All three legs of an inverter return their current, up to 50 A, to this negative conductor. It lies on an alumina card, 0.32 mm thick, which cools it. Millimetres, from the module's centre:

- The card starts at x = -2.5 and y = -23; its right corner, at x = 52.5, is cut 7.5 at 45°. Copper stays 1 from the edge.
- Lower IGBTs, 8 x 9, are centred at x = 7.75, 22.75 and 37.75, y = -3.75. Below each, at y = -11.25, is a diode. They stand on pads that fill x = 3 to 12.5, 18 to 27.5 and 33 to 42.5 from y = -16 up. Above y = -2.25 the pads also fill the spaces to their left.
- A brake pad starts at x = 43.5, y = -15. Its chip sends three wires to (45.5, -17.9).
- Six wires to the link land at x = 0, y = -21.5 to -17.5.

Each IGBT sends six wires, each diode four; keep them short and alike. Gaps: 1. One per module, 100,000 a year.

A plain bar along the card's edge would be the simplest shape, but an IGBT's wires would then have to cross its diode, about 15 mm to the bar's middle. So the bar gets three fingers, one in the space left of each pad. IGBT and diode wires then all span 7.5 mm, the same in every leg.

The bar is 5 mm wide: 50 / (5 x 0.3) = 33 A/mm². Each finger is 3.5 mm wide and 13.75 mm long, at most 48 A/mm², and ends 1 mm below the copper above it.

At the right the bar follows the card's cut corner, and a low step above it gives the brake chip's wires more copper to land on.

The whole rail is one blank of 0.3 mm oxygen-free copper, so no joint lies between the legs. Its corners have 0.3 mm radii.

The part in CadQuery (millimetres):

```python
"""N1 rail."""

import cadquery as cq

FOIL_T = 0.3
FOIL_R = 0.3
LEG_PITCH = 15
LEGS = [-1.5 + i * LEG_PITCH for i in range(3)]  # left edges of the N1 rail's fingers
N1_RAIL = [(-1.5, -22), (44.5, -22), (49.5, -17), (49.5, -16), (43.5, -16), (43.5, -17),
           *[p for x in reversed(LEGS) for p in ((x + 3.5, -17), (x + 3.5, -3.25), (x, -3.25), (x, -17))][:-1]]

result = (
    cq.Workplane("XY")
    .polyline(N1_RAIL)
    .close()
    .extrude(FOIL_T)
    .edges("|Z")
    .fillet(FOIL_R)
)
```
